A 13.8 kg survey aircraft stands on four sprung legs, and this is the member between skid and body. Take the point on the skid's axis below the leg as datum, with z up the lower socket, which leans 5 degrees inboard. That socket has a 22.1 mm bore from z = 8 to 36. The upper socket, of 22.2 mm bore and 56 mm deep, has its mouth 263 mm inboard and 381 mm up, and runs on inboard at 75 degrees to z; an M4 bolt crosses it 38 mm inside the mouth, in the plane of the leg. In a level touchdown each leg must absorb 4.6 J, with about 410 N upward at the skid, and spring back. It works outdoors in wet grass, and 240 are needed a year.

The leg has to be a spring that doesn't yield, so I want high strength at low stiffness: a 22 x 1 mm tube in 7075-T6. The vertical load acts 263 + 381 x sin 5° = about 295 mm from the upper mouth. 410 N gives 121 N m there; on 331 mm³ that is 365 MPa, below a yield of about 500.

One long arc joins the two sockets and spreads the bending. It turns 75 degrees on a 350 mm radius, which strains the outer fibre by 11/350 = 3%, so the tube can be rolled in its hard temper and needs no heat treatment afterwards. A straight start ends at z = 42, beyond the lower socket. The last 60 mm are straight as well, because 56 of them slide into the upper one.

A 4.1 mm hole, 18 mm from the tip, takes the bolt. It is drilled in a jig after rolling, so that it lies in the plane of the bend. The tube is anodised. The energy still needs a drop test.

The model, in CadQuery:

```python
"""Strut."""

from math import cos, radians, sin
import cadquery as cq


def polar(radius, angle):
    return radius * cos(radians(angle)), radius * sin(radians(angle))


STRUT_D, STRUT_WALL, STRUT_START, STRUT_KNEE, STRUT_BEND_R, STRUT_BEND, STRUT_TOP = 22, 1, 8, 42, 350, 75, 60
LEG_BOLT_Z = 18
LEG_BOLT_HOLE = 4.1


def bent_path(start, first, radius, angle, last):
    """Up the z axis, then round toward -x."""
    mid_x, mid_z = polar(radius, angle / 2)
    x, z = polar(radius, angle)
    run, rise = polar(last, angle + 90)
    return (
        cq.Workplane("XZ")
        .moveTo(0, start)
        .lineTo(0, first)
        .threePointArc((mid_x - radius, first + mid_z), (x - radius, first + z))
        .lineTo(x - radius + run, first + z + rise)
    )


strut = (
    cq.Workplane("XY", origin=(0, 0, STRUT_START))
    .circle(STRUT_D / 2)
    .circle(STRUT_D / 2 - STRUT_WALL)
    .sweep(bent_path(STRUT_START, STRUT_KNEE, STRUT_BEND_R, STRUT_BEND, STRUT_TOP))
)

# the bolt hole, swung about the centre of the bend to the strut's tip
bolt_hole = (
    cq.Workplane("YZ", origin=(0, 0, STRUT_KNEE + STRUT_TOP - LEG_BOLT_Z))
    .circle(LEG_BOLT_HOLE / 2)
    .extrude(STRUT_D, both=True)
    .rotate((-STRUT_BEND_R, 0, STRUT_KNEE), (-STRUT_BEND_R, 1, STRUT_KNEE), -STRUT_BEND)
)

result = strut.cut(bolt_hole)
```
